Please design the fitting that joins a drone's landing leg to the underside of its body plate. The leg is a carbon tube, 20 mm outside with a 1 mm wall, splayed 17° from upright. Its axis meets the plate's underside at the datum, and its upper end stops 5 mm from there along the axis. The plate has four 3.2 mm holes around the datum, 22 mm apart in the direction of the splay and 27 mm apart across it. M3 × 8 screws come down through the 2 mm plate, so 6 mm of each is left for the fitting. In a hard landing 177 N can act upward on one skid, 300 mm down the leg and up to 172 mm to either side of it, across the splay. The tube must come out with a hex key and must not be crushed. Keep it light. It is used outdoors, and we make 600 a year.

The foot stands 88 mm out and the force up to 172 mm aside: 15.5 N m over 22 mm and 30.4 N m over 27 mm, or about 900 N on the worst screw. M3 threads in 6061-T6 hold it with 6 mm engaged, and the sloped flange still has 6.6 mm under its thinnest pair.

The leg enters a socket 32 mm deep, bored 20.1 mm to accept tube at its upper limit, with a wall of nearly 2 mm. Two M3 screws across a 2 mm slit pinch it shut. The slit won't stop them before the tube is crushed, so they must be set with a torque driver to 0.5 N m. At about 830 N each they put some 80 MPa round the tube's wall, which roll-wrapped carbon bears, and with a friction of 0.15 they hold it against 15 N m of twist, where the hard landing brings 9 N m. Bolted to the plate, the flange would hold the jaws open, so a second slit runs across under the flange and frees them.

The flange is scalloped between its screws to save mass. A casting would need a pattern and would still need boring, so I mill the bracket from solid, with the plate's face cut on an angle plate, and anodise it.

CAD program (CadQuery, mm):

```python
"""Leg bracket. The origin is the datum. z runs up the leg, so the plate's face lies tilted by the splay; x points outward and y across the splay."""

import cadquery as cq
from math import radians, tan

PITCH = {2: 0.4, 2.5: 0.45, 3: 0.5, 5: 0.8}
TAP_DRILL = {2: 1.6, 2.5: 2.05, 3: 2.5, 5: 4.2}
CLEAR = {2: 2.2, 2.5: 2.8, 3: 3.2, 4: 4.2}
DRILL_POINT = 118
RUN_OUT = 2  # pitches of plain hole under a blind thread
SOCKET_LEAD_IN = 0.5
SPLAY = 17
LEG_D = 20
BRACKET_SCREWS, BRACKET_THREAD = (22, 27), 8.7
BRACKET_BACK, BRACKET_FRONT, BRACKET_W, BRACKET_R = -17, 18.5, 37, 4
BRACKET_FLANGE, BRACKET_L, BRACKET_SEAT, BRACKET_D, BRACKET_BORE_D = 9.5, 37, 5, 24, 18
BRACKET_WAIST, BRACKET_WAIST_R = 12.5, 6.5  # the flange is scalloped between its screws
BRACKET_SOCKET_D = LEG_D + 0.1  # takes stock tube at its upper limit
PINCH_W, PINCH_Y, PINCH_Z, PINCH_SLIT, PINCH_BLEND = 11, 15.3, (-16, -31), 2, 4.2
CROSS_SLIT_Y = 2  # a second slit, across the socket under the flange, frees the clamp's jaws from the plate's screws


def revolved(corners):
    """A solid about z from corners (radius, z)."""
    return cq.Workplane("XZ").polyline(corners).close().revolve(360, (0, 0, 0), (0, 1, 0))


def drill_depth(size, thread):
    return thread + RUN_OUT * PITCH[size]


def tapped(size, thread):
    """A blind tapped hole, going down from z = 0."""
    core, depth = TAP_DRILL[size] / 2, drill_depth(size, thread)
    point = core / tan(radians(DRILL_POINT / 2))
    return revolved([(0, 0), (size / 2, 0), (size / 2, -thread), (core, -thread), (core, -depth), (0, -depth - point)])


# the face that lies against the lower plate
BRACKET_FACE = cq.Plane(cq.Location(cq.Vector(0, 0, 0), cq.Vector(0, 1, 0), SPLAY))


def bracket_flange():
    waist = BRACKET_WAIST + BRACKET_WAIST_R
    scallops = (
        cq.Workplane("XY")
        .pushPoints([(-waist, 0), (0, -waist), (waist, 0)])
        .circle(BRACKET_WAIST_R)
        .extrude(BRACKET_FLANGE, both=True)
    )
    return (
        cq.Workplane("XY")
        .box(BRACKET_FRONT - BRACKET_BACK, BRACKET_W, 2 * BRACKET_FLANGE)
        .edges("|Z")
        .fillet(BRACKET_R)
        .translate(((BRACKET_BACK + BRACKET_FRONT) / 2, 0, 0))
        .cut(scallops)
    )


def bracket_socket():
    lug = cq.Workplane("XY").center(0, BRACKET_W / 4).rect(PINCH_W, BRACKET_W / 2).extrude(-BRACKET_L)
    return (
        cq.Workplane("XY")
        .circle(BRACKET_D / 2)
        .extrude(-BRACKET_L)
        .union(lug)
        .edges("|Z")
        .filter(lambda e: 1 < e.Center().y < BRACKET_D / 2)
        .fillet(PINCH_BLEND)
        .edges("|Z")
        .edges(">Y")
        .fillet(1)
    )


bracket = bracket_flange().union(bracket_socket())
bracket = bracket.cut(cq.Workplane(BRACKET_FACE).rect(2 * BRACKET_W, 2 * BRACKET_W).extrude(BRACKET_L))

# socket for the leg, with a chamfer at its mouth, and the bore through its seat
socket_r = BRACKET_SOCKET_D / 2
bracket = bracket.cut(
    revolved([
        (0, -BRACKET_L),
        (socket_r + SOCKET_LEAD_IN, -BRACKET_L),
        (socket_r, -BRACKET_L + SOCKET_LEAD_IN),
        (socket_r, -BRACKET_SEAT),
        (0, -BRACKET_SEAT),
    ])
)
bracket = bracket.cut(cq.Workplane("XY").circle(BRACKET_BORE_D / 2).extrude(BRACKET_L, both=True))

# slits
for width, height in ((BRACKET_W, PINCH_SLIT), (PINCH_SLIT, BRACKET_L)):
    bracket = bracket.cut(
        cq.Workplane("XY")
        .box(width, BRACKET_W, height, centered=(True, False, False))
        .translate((0, CROSS_SLIT_Y, -BRACKET_FLANGE - height))
    )

# pinch screws: clearance on one side of the slit, thread on the other
pinch = cq.Workplane("YZ").pushPoints([(PINCH_Y, z) for z in PINCH_Z])
bracket = bracket.cut(pinch.circle(CLEAR[3] / 2).extrude(PINCH_W))
pinch = cq.Workplane("YZ").pushPoints([(PINCH_Y, z) for z in PINCH_Z])
bracket = bracket.cut(pinch.circle(3 / 2).extrude(-PINCH_W))

# plate screws
screw_hole = tapped(3, BRACKET_THREAD).val()
bracket = bracket.cut(
    cq.Workplane(BRACKET_FACE)
    .rarray(*BRACKET_SCREWS, 2, 2)
    .eachpoint(lambda loc: screw_hole.moved(loc), True)
)

result = bracket
```
